A toothed belt, 9 mm wide, drives a robot's elbow, and this part runs on its smooth back to keep it tight. It turns on two 8 × 19 × 6 mm ball bearings, side by side on a lever's stud: from the lever's face, an 11 mm shoulder reaches 3 mm out, the bearings fill the next 12 mm, and the belt's middle is at 8.5 mm. The belt wraps it by 22°, pulls with up to 150 N and runs at 1.8 m/s in both directions, inside a closed arm; a post 12 mm across stands 28 mm from the roller's axis, and we make 100 a year.

The force on the roller is 2 × 150 × sin 11° = 57 N, which is little for two bearings. Running true matters more, because any wobble changes the belt's tension at every turn. So it is turned from 6061 bar, with rim and bearing seat cut in one grip.

It is 30 mm across, which leaves 5.5 mm of wall over the bearings and 7 mm to the post. At 1.8 m/s it turns at about 1,150 rpm.

The rim is 13 mm long, centred on the belt, with 2 mm to spare at each edge. It has no flanges and starts 2 mm from the lever.

The 18.99 mm seat grips both bearings over their 12 mm. A 1 mm lip at the lever's end, open to 17 mm, stops their outer rings and clears the stud's 11 mm shoulder.

The part in build123d (millimetres):

```python
"""Belt roller. Runs on the belt's back, on two bearings side by side. The lever's face is at z = -6, and its stud points toward -z."""

from build123d import *

BELT_ROLLER_D = 30
BELT_ROLLER_Z = (-21, -8)
TIGHT = 0.01
X = Vector(1, 0, 0)
Y = Vector(0, 1, 0)
Z = Vector(0, 0, 1)
SKETCH_PLANES = {"x": (Plane.YZ, X), "y": (Plane.XZ, Y), "z": (Plane.XY, Z)}


def outline(points, r=0):
    """A polygon with rounded corners; a point's third number is its own radius."""
    area = sum(a[0] * b[1] - a[1] * b[0] for a, b in zip(points, points[1:] + points[:1]))
    corners = [(Vector(p[:2]), p[2] if len(p) > 2 else r) for p in (points if area > 0 else points[::-1])]
    with BuildSketch() as sketch:
        Polygon(*[at for at, _ in corners], align=None)
        for radius in sorted({radius for _, radius in corners if radius}):
            fillet([v for v in sketch.vertices() if any(own == radius and (Vector(v) - at).length < 1e-4 for at, own in corners)], radius)
    return sketch.sketch


def laid(sketch, level, axis="z"):
    """The sketch across an axis. Its coordinates are (y, z) across x, (x, z) across y and (x, y) across z."""
    plane, way = SKETCH_PLANES[axis]
    return Pos(way * level) * plane.location * sketch


def turned(start, outside, inside=(), edge=0.4):
    """A stepped body about z. Each step is (diameter, z at which it ends); outer corners are chamfered, except beside edges of 0.8 or less."""
    def side(steps):
        levels = [start] + [z for _, z in steps]
        return [(d / 2, z) for (d, _), span in zip(steps, zip(levels, levels[1:])) for z in span]

    corners = [Vector(p) for p in side(outside) + side(inside or [(0, outside[-1][1])])[::-1]]
    points = []
    for before, at, after in zip(corners[-1:] + corners, corners, corners[1:] + corners[:1]):
        shortest = min((at - before).length, (after - at).length)
        size = min(edge, 0.4 * shortest)
        outer = at.X > 0 and edge and shortest > 0.8 and (at - before).cross(after - at).Z > 0
        points += [at + (p - at).normalized() * size for p in (before, after)] if outer else [at]
    spun([(p.X, p.Y) for p in points])


def spun(points, mode=Mode.ADD):
    """A half section of (radius, z) points, revolved about z."""
    revolve(laid(outline(points), 0, "y"), Axis.Z, mode=mode)


with BuildPart() as roller:
    start, end = BELT_ROLLER_Z
    turned(start, [(BELT_ROLLER_D, end)], [(19 - TIGHT, start + 12), (17, end)])

result = roller.part
```
